- The driven vane in an oil-filled rotary actuator: 207 bar on either face, by turns.
- Datum: the shaft's axis and the middle of the chamber.
- Chamber: radius 40, length 44, flat ends.
- Shaft: hub radius 28 over the chamber's length, journals of radius 25 beyond it. The hub will be slotted to suit the vane, but no nearer the axis than 13 mm, and the journals must stay whole.
- A fixed vane, 24 thick, stands in the same chamber. The shaft must still turn 270°.
- A flat rubber seal, 2 mm thick and U-shaped, must wipe the bore and both ends.
- The vane goes into the shaft before the shaft enters the chamber.
- Four a year.

Oil on the exposed 12 x 44 mm pushes with 20.7 x 12 x 44 = 10.9 kN at radius 34. The vane needs a deep root, but a full-length one would cut into the journals. So its full length stops at radius 25.5, and a tenon 28 mm long goes on to 13.2.

At the top of the tenon the moment is 10.9 x 8.5 = 93 N m. On 28 x 13.9 mm that is 103 MPa, which 316 stands. With this thickness the two vanes meet after about 280°, enough for the 270 asked.

Milled on end from a block, it is 43.7 long, 0.15 short at each end, and its tip is rounded 0.05 under the bore. A groove 2.5 wide and about 2.5 deep runs up one end, along the tip and down the other for the seal. No screw holds the vane: once the shaft is in, the bore keeps it in its slot.

The model, in CadQuery:

```python
"""Moving vane."""

import cadquery as cq

CHAMBER_D = 80
CHAMBER = (70, 114)
VANE_T = 14
SEAL_SLOT = 2.5
TENON = (28, 13)

END_PLAY = 0.15
VANE_ROOT = 25.5
VANE_L = CHAMBER[1] - CHAMBER[0] - 2 * END_PLAY


def seal_slot(vane):
    """Down both ends of a vane, and along the face that wipes."""
    wiping = (
        cq.Workplane("XY", origin=(0, -CHAMBER_D / 2, 0))
        .box(SEAL_SLOT, 2 * SEAL_SLOT, 2 * VANE_L)
    )
    ends = (
        cq.Workplane("XY")
        .pushPoints([(0, 0, -VANE_L / 2), (0, 0, VANE_L / 2)])
        .box(SEAL_SLOT, 2 * CHAMBER_D, 2 * SEAL_SLOT)
    )
    return vane.cut(wiping).cut(ends)


half = VANE_T / 2 - 0.05
blank = (
    cq.Workplane("XY", origin=(0, -CHAMBER_D, 0))
    .box(2 * half, CHAMBER_D - VANE_ROOT, 2 * VANE_L, centered=(True, False, True))
)
tenon = (
    cq.Workplane("XY", origin=(0, -VANE_ROOT, 0))
    .box(2 * half, VANE_ROOT - TENON[1] - 0.2, TENON[0], centered=(True, False, True))
)

vane = (
    cq.Workplane("XY")
    .circle(CHAMBER_D / 2 - 0.05)
    .extrude(VANE_L / 2, both=True)
    .intersect(blank)
)
result = seal_slot(vane).union(tenon)
```
